Shelves in a nitrogen cabinet hang on clips, and the clips hook into uprights. This upright stands in a chamber corner, between a side wall and the front or back wall.
- The face that takes the clips is 46.8 mm from the side wall.
- Clips are 2 mm blades on a line 40 mm from the front or back wall. Each has a hook 14 mm high that reaches 8 mm behind the face and drops 6 mm to lock, and a finger that enters 50 mm lower. Shelves move in 50 mm steps.
- Two clips load it, each with up to 442 N.
- The ceiling, 1,270 mm above the floor, rests on it during assembly. The lowest 60 mm must stay free for wiping.
- A valve nut on one side wall starts 100 mm from the front wall.
- No pocket may trap moist air or be out of a cloth's reach.
- One shape for all four corners; 600 a year, no press tools.

Two walls are already there, so the upright only has to add the other two sides of a box. It is an angle of 1.5 mm 304, laser-cut and folded once. A 60 mm leg stands off the front or back wall and takes the clips; a 46.8 mm leg closes the box to the side wall. Welded along both edges, it becomes a stiff tube.

There are 22 slots, 2.4 × 16 mm, at 50 mm pitch. A 2 mm clip has 0.4 mm of play, and 16 mm lets its 14 mm hook pass before it drops. The clip bears on 2 × 1.5 mm of metal: 442 / 3 = 147 MPa, against about 205 MPa yield.

A closed tube would hold moist air and dirt. Twelve windows, 75 × 28 mm, let gas and a cloth in, with 25 mm of metal between them. Square laser-cut edges can cut the fingers behind the cloth, so both edges of every window are broken by 0.3 mm before the sheet is folded. At 1,200 mm long, the upright touches the ceiling and ends open 70 mm above the floor. A square lower end can cut a hand that wipes beneath it. Either end may be the lower one, so the edges of both are broken like those of the windows.

Slots and windows are symmetrical end to end, so the same part turns over to fit every corner.

The model, in CadQuery:

```python
"""Corner upright, lying down: its length runs along y, with y = 0 at the middle.

The front or back wall is at z = 0, the face that takes the clips at x = 0 and the side wall at x = 46.8.
"""

import cadquery as cq

T = 1.2
T_RACK = 1.5
BEND_R = 1.5
WIDTH = 1250
IN_W = WIDTH - 2 * T
DOOR_X = 315
UPRIGHT_L, UPRIGHT_D, POST_W, SLOT_Y = 1200, 60, 106, 40
SLOT_W, SLOT_L, SLOT_PITCH, SLOTS = 2.4, 16, 50, 22
WIPE_L = 75
WIPE_PITCH = 100
WIPES = 12
CORNER_WIPE = 28
EDGE_BREAK = 0.3  # at 45 degrees, on the cut edges that a hand meets
BAY_W = 2 * DOOR_X - POST_W

# Sheet folded along y; points are (x, z) on its outer face
points = [(0, 0), (0, UPRIGHT_D), (IN_W / 2 - DOOR_X - BAY_W / 2, UPRIGHT_D)]
flange_w = points[2][0]

part = (
    cq.Workplane("XZ")
    .polyline(points + [
        (flange_w, UPRIGHT_D - T_RACK),
        (T_RACK, UPRIGHT_D - T_RACK),
        (T_RACK, 0),
    ])
    .close()
    .extrude(UPRIGHT_L / 2, both=True)
    .edges(cq.selectors.NearestToPointSelector((0, 0, UPRIGHT_D)))
    .fillet(BEND_R + T_RACK)
    .edges(cq.selectors.NearestToPointSelector((T_RACK, 0, UPRIGHT_D - T_RACK)))
    .fillet(BEND_R)
)

slots = (
    cq.Workplane("YZ")
    .center(0, SLOT_Y)
    .rarray(SLOT_PITCH, 1, SLOTS, 1)
    .rect(SLOT_L, SLOT_W)
    .extrude(POST_W, both=True)
)

wipes = (
    cq.Workplane("XY", origin=(flange_w / 2, 0, UPRIGHT_D))
    .rarray(1, WIPE_PITCH, 1, WIPES)
    .slot2D(WIPE_L, CORNER_WIPE, 90)
    .extrude(-T_RACK)
)

# From its arcs, the chamfer runs on along both edges of every window and of both ends
result = part.cut(slots).cut(wipes).edges("%CIRCLE").chamfer(EDGE_BREAK)
```
